At each end of a controller's battery bay, one of these passes about 30 mA between a row of two AAA cells and a soldered lead, 200,000 a year in all. It sits on an upright plastic wall 7.2 mm wide, 1.8 mm thick at its top and 1.98 mm thick 10.3 mm lower down, where the wall steps out into a small ledge; the cells' axis is 5.6 mm below the wall's top, and on that side it meets either the 3.7 mm plus pole or a 4 mm coil spring, pressing with up to 6 N. On the other side a gusset rises to 5.6 mm below the top, and the lead, 0.7 mm thick, is attached above it.

A clip bent over the wall needs no screw or slot, and the cells press it against its support. It is stamped from 0.4 mm brass C260 in a progressive die, since brass conducts, springs and solders well; nickel plating keeps the contact face clean.

The clip is 7 mm wide and 1.8 mm open inside. The wall grows to 1.98 mm, so the legs spread a little and grip. The bends have an inner radius of 0.4 mm, equal to the thickness, so that the brass does not crack.

The long leg is 11 mm and ends just above the ledge. It covers the whole pole or spring, with more than 2 mm of metal below it. The short leg is 6 mm, which ends it 0.4 mm above the gusset. A 1.5 mm hole in it takes the end of the lead for soldering.

The model, in CadQuery:

```python
"""Cell contact."""

import cadquery as cq

CONTACT_T = 0.4
CONTACT_W = 7.0
CONTACT_LEGS = (11.0, 6.0)
END_WALL = 1.8


def make_contact():
    """A clip over an end wall of the cell bay: the long leg, at -x, meets the cell; the short one takes the lead.
    z = 0 is the clip's top, 0.8 mm above the wall's top, whose corners stop where the inner bends begin."""
    half, t = END_WALL / 2, CONTACT_T
    clip = (
        cq.Workplane("XZ")
        .moveTo(-half - t, -CONTACT_LEGS[0])
        .lineTo(-half - t, -2 * t)
        .tangentArcPoint((2 * t, 2 * t))
        .lineTo(half - t, 0)
        .tangentArcPoint((2 * t, -2 * t))
        .lineTo(half + t, -CONTACT_LEGS[1])
        .lineTo(half, -CONTACT_LEGS[1])
        .lineTo(half, -2 * t)
        .tangentArcPoint((-t, t))
        .lineTo(t - half, -t)
        .tangentArcPoint((-t, -t))
        .lineTo(-half, -CONTACT_LEGS[0])
        .close()
        .extrude(CONTACT_W / 2, both=True)
    )
    lead_hole = cq.Workplane("YZ").center(0, 2 - CONTACT_LEGS[1]).circle(1.5 / 2).extrude(2)
    return clip.cut(lead_hole)


result = make_contact()
```
